The display of a dark grey instrument needs a bright frame under its clear window. The frame lies in a recess of the plastic front. The recess is a band 16.3 mm high whose ends are arcs of 23.95 mm radius about its centre. Its corners are rounded to 2.15 mm, and it is 1 mm deep. At each end it has a relief 3 mm wide, which goes 0.2 mm below the floor and 0.45 mm out into the end wall.

Behind the recess the front has a cut-out of 36.8 x 13.4 mm, in the same centre, through which the display is read. Its raw edge should not be seen. The display glass lies 1.2 mm below the recess's floor. The window, 1 mm thick, is laid on top and closes everything in, so there is no wear and no load. We fit 10,000 a year.

Only looks and fit matter here, since the window protects the piece. It is moulded in ABS and painted silver.

The outline follows the recess at 47.6 x 16 mm, which leaves 0.15 mm all round. At 1 mm thick it lies level with the top of the recess, so the window rests flat on it.

The opening is 36 x 12.6 mm with 0.8 mm corners. That is 0.4 mm inside the cut-out on every side, so the cut-out's edge is hidden from straight in front. The glass lies 1.2 mm down, so from more than about 18 degrees aslant the foot of the cut-out's wall comes into view. To hide it up to 45 degrees, the opening would have to shrink to 34.4 x 11 mm, and the digits would have to fit within that.

The gate is at one end, where the recess has its relief. The scar has 0.15 + 0.45 = 0.6 mm of room there, so it needs no trimming to a perfect edge, and the piece fits either way round. The outer edge has one degree of draft.

CAD program (OpenSCAD, mm):

```openscad
// Surround.

$fn = 96;

surround_size = [47.6, 16];
view_size = [36, 12.6];
pane_t = 1;

corner_r = 2;
view_r = 0.8;
taper = 1;
eps = 0.001;

// The display's outline: a band with ends that are arcs about its centre.
module barrel(size, inset = 0) {
    offset(r = corner_r - inset)
        offset(delta = -corner_r)
            intersection() {
                circle(d = size[0], $fn = 360);
                square(size, center = true);
            }
}

module view() {
    translate([0, 0, -eps])
        linear_extrude(pane_t + 2 * eps)
            offset(r = view_r)
                square([view_size[0] - 2 * view_r, view_size[1] - 2 * view_r], center = true);
}

module surround() {
    difference() {
        hull() {
            linear_extrude(eps)
                barrel(surround_size);
            translate([0, 0, pane_t - eps])
                linear_extrude(eps)
                    barrel(surround_size, inset = pane_t * tan(taper));
        }
        view();
    }
}

surround();
```
